Across each wing of a flooded underwater vehicle stands a rib at y = 206 that supports the 3 mm skin (outside at (123, 280), (371, 54) and (163, 107), tapering aft) and ties wing tunnel and shoulder thruster to an upright frame plate, whose outer face is x = 85; the same piece serves both sides, so 60 are needed a year. With z up from the skids, the plate has a slot 10.3 × 24.3 mm, 12 mm deep, at z = 216, the tunnel is a 75 mm pipe at (300, 70) that pushes 48 N along its axis, and the thruster's lug brings 17 N through screws at (212, 195) and (199, 204). Leads with 15 mm plugs must pass at (102, 236) and (240, 100), and the hatch frame comes down to z = 276 as far out as x = 93. Tapping screws of 3.5 mm come through the frame plate at z = 170 and 262, and through the belly at x = 100 and 235. A foam float with corners at (88, 200), (128, 268), (225, 217), (322, 130), (190, 104) and (88, 150) is glued to the rib's aft face; 10 mm holes through it leave room for the heads of the thruster's screws and their driver.

Loads are small: 48 N on the glued bore of the pipe is 48/(π × 75 × 10) = 0.02 MPa. What matters is the fit to skin and slot, and low weight in water. ABS is nearly neutral there, bonds well, and is milled from sheet.

The rib is 10 mm thick, faced to size because the slot leaves only 0.3 mm. A tenon 10 mm long and 24 mm tall locates it. Round reliefs of 3.5 mm radius let the cutter clear the tenon's corners.

The hull tapers along y, so the outline follows the smaller of the sections at its two faces; a straight-cut edge then never pushes the skin out. Lead holes of 22 and 17 mm pass the plugs; the float's edge leaves 17 mm of the first one free. Two windows save about 90 g in air. The float closes them from behind, so water passes the rib by the lead holes. A notch clears the hatch frame. Pilot holes in the edges take the screws of frame plate and belly.

CAD program (CadQuery, mm):

```python
"""Main rib, as it stands on the port side: x and z are the vehicle's, but the middle of its thickness lies at y = 0 instead of 206."""

import math
import cadquery as cq

SKIN = 3
BOND = 0.1  # adhesive line
SECTION = [(0, 291, 1, 0), (62, 287, 1, 0), (123, 274, 0.9, 0), (182, 250, 0.6, 0), (237, 218, 0.3, 0), (287, 179, 0.2, 0), (328, 135, 0.1, 0),
           (356, 96, 0, 0), (370, 66, 0, 0), (372, 42, 0, 0), (361, 20, 0, 0), (341, 7, 0, 0), (315, 4, 0, 0), (289, 8, 0, 0), (265, 23, 0, 8),
           (239, 47, 0, 38), (205, 80, 0, 72), (164, 108, 0, 90), (115, 131, 0, 76), (60, 146, 0, 60), (0, 152, 0, 54)]
CAMBER, CAMBER_Y, CAMBER_R = 9, 170, 3750  # the back is an arc along the hull
RISE_FROM, RISE_TO = 370, 620  # the belly sweeps up into the tail
HATCH_W = 186
HATCH_FOOT = 276
WING_X = 300
WING_Z = 70
PIPE_SEAT = 75.3
SHOULDER = (227, 128, 232)
SHOULDER_TILT = 34
LUG_AT = 39
LUG_SCREWS = (-8, 8)
SPINE_X, PLATE, RIB_T, CORNER_R = 73, 12, 10, 3.5  # inner face of the spines
SPINE_OUT = SPINE_X + PLATE
MAIN_RIB_Y = SHOULDER[1] + SPINE_X + RIB_T / 2
RIB_SCREW_Z = (170, 262)
RIB_TENON = (216, 24)
TENON_L = 10
DOG_BONE = 2.3
GALLERY = [(102, 236, 11), (240, 100, 8.5)]  # holes in the ribs, which pass a lead with its plug
BELLY_SCREWS = (100, 235)


def smooth(ring, times):
    """A closed control polygon refined toward its cubic B-spline."""
    for _ in range(times):
        trios = zip(ring[-1:] + ring[:-1], ring, ring[1:] + ring[:1])
        ring = [p for a, b, c in trios for p in (tuple((u + 6 * v + w) / 8 for u, v, w in zip(a, b, c)), tuple((v + w) / 2 for v, w in zip(b, c)))]
    return ring


RING = smooth(SECTION + [(-x, *rest) for x, *rest in SECTION[-2:0:-1]], 2)
HALF = len(RING) // 2
TIP = max(range(HALF), key=lambda k: RING[k][0])


def hull_at(k, y, inset=0.0):
    """Point k of the section at y, inset from the outer skin, and the way out of the hull there."""
    t = min(max((y - RISE_FROM) / (RISE_TO - RISE_FROM), 0), 1)
    camber, rise = CAMBER - (y - CAMBER_Y) ** 2 / (2 * CAMBER_R), t * t * (3 - 2 * t)
    a, b, c = (cq.Vector(x, y, z + up * camber + lift * rise) for x, z, up, lift in (RING[(k + i) % len(RING)] for i in (-1, 0, 1)))
    way = ((c - b).normalized() + (b - a).normalized()).normalized()
    out, (*_, up, lift) = cq.Vector(-way.z, 0, way.x), RING[k % len(RING)]
    slope = out.z * (lift * 6 * t * (1 - t) / (RISE_TO - RISE_FROM) - up * (y - CAMBER_Y) / CAMBER_R)
    return b - out * (inset * math.hypot(1, slope)), out


def belly_at(x, y):
    """The point of the belly at x and y, and the way out of the hull there."""
    run = [hull_at(k, y) for k in range(HALF, TIP, -1)]
    i = next(i for i in range(1, len(run)) if run[i][0].x > x)
    (p, m), (q, n) = run[i - 1], run[i]
    t = (x - p.x) / (q.x - p.x)
    return p + (q - p) * t, (m + (n - m) * t).normalized()


PILOT, PASS = 2.8, 4  # holes for the 3.5 tapping screws
PILOT_DEPTH = 16


def pilot_hole(point, way):
    """What the drill takes away; way points out of the material."""
    r = PILOT / 2
    drill = (
        cq.Workplane("XZ")
        .polyline([(0, 3), (r, 3), (r, -PILOT_DEPTH), (0, -PILOT_DEPTH - 0.6 * r)])
        .close()
        .revolve(360, (0, 0, 0), (0, 1, 0))
    )
    return cq.Workplane(obj=drill.val().moved(cq.Plane(origin=point, normal=way).location))


shoulder = cq.Location(SHOULDER, (0, 1, 0), SHOULDER_TILT)
lug_spots = [(shoulder * cq.Location((x, SPINE_X, -LUG_AT))).toTuple()[0] for x in LUG_SCREWS]
RIB_LUG_SCREWS = [(x, z) for x, _, z in lug_spots]
RIB_WINDOW = [(124, 250), (172, 226), (178, 172), (215, 150), (200, 116), (124, 162)]
RIB_WINDOW_OUTER = [(228, 200), (296, 143), (270, 124), (232, 124)]
y = MAIN_RIB_Y
end = 400

# across the hull: x to port, y up; it extrudes forward
plate = cq.Workplane("XZ", origin=(0, RIB_T / 2, 0))

# the port half of the room inside the skin, outward of the spine
room = [hull_at(k, y + RIB_T / 2, SKIN + BOND)[0] for k in range(0, HALF + 1, 2)]
rib = (
    plate.spline([(p.x, p.z) for p in room], parameters=list(range(len(room))))
    .close()
    .extrude(RIB_T)
    .intersect(
        cq.Workplane("XY", origin=(SPINE_OUT, 0, 200))
        .box(end - SPINE_OUT, 2 * RIB_T, 400, centered=(False, True, True))
    )
)

# tenon with a lead-in, and circles that let the cutter into its square corners
tenon_z, tenon_tall = RIB_TENON
tenon = (
    plate.moveTo(SPINE_OUT - TENON_L / 2, tenon_z)
    .rect(TENON_L, tenon_tall)
    .extrude(RIB_T)
    .edges("|Y and <X")
    .chamfer(1)
)
rib = (
    rib.union(tenon)
    .pushPoints([(SPINE_OUT - DOG_BONE, tenon_z + up * (tenon_tall / 2 + DOG_BONE)) for up in (1, -1)])
    .circle(CORNER_R)
    .cutBlind(RIB_T)
)

# hatch
rib = rib.cut(
    plate.moveTo(HATCH_W / 2 + 5 - 20, HATCH_FOOT - 0.5 + 20)
    .rect(40, 40)
    .extrude(RIB_T)
    .edges("|Y")
    .fillet(CORNER_R)
)

for window in (RIB_WINDOW, RIB_WINDOW_OUTER):
    rib = rib.cut(plate.polyline(window).close().extrude(RIB_T).edges("|Y").fillet(8))

rib = rib.moveTo(WING_X, WING_Z).circle(PIPE_SEAT / 2).cutBlind(RIB_T)
for x, z, r in GALLERY:
    rib = rib.moveTo(x, z).circle(r).cutBlind(RIB_T)
rib = rib.pushPoints(RIB_LUG_SCREWS).circle(PASS / 2).cutBlind(RIB_T)

for x in BELLY_SCREWS:
    point, out = belly_at(x, y)
    rib = rib.cut(pilot_hole(cq.Vector(point.x, 0, point.z) - out * SKIN, out))
for z in RIB_SCREW_Z:
    rib = rib.cut(pilot_hole(cq.Vector(SPINE_OUT, 0, z), cq.Vector(-1, 0, 0)))

result = rib
```
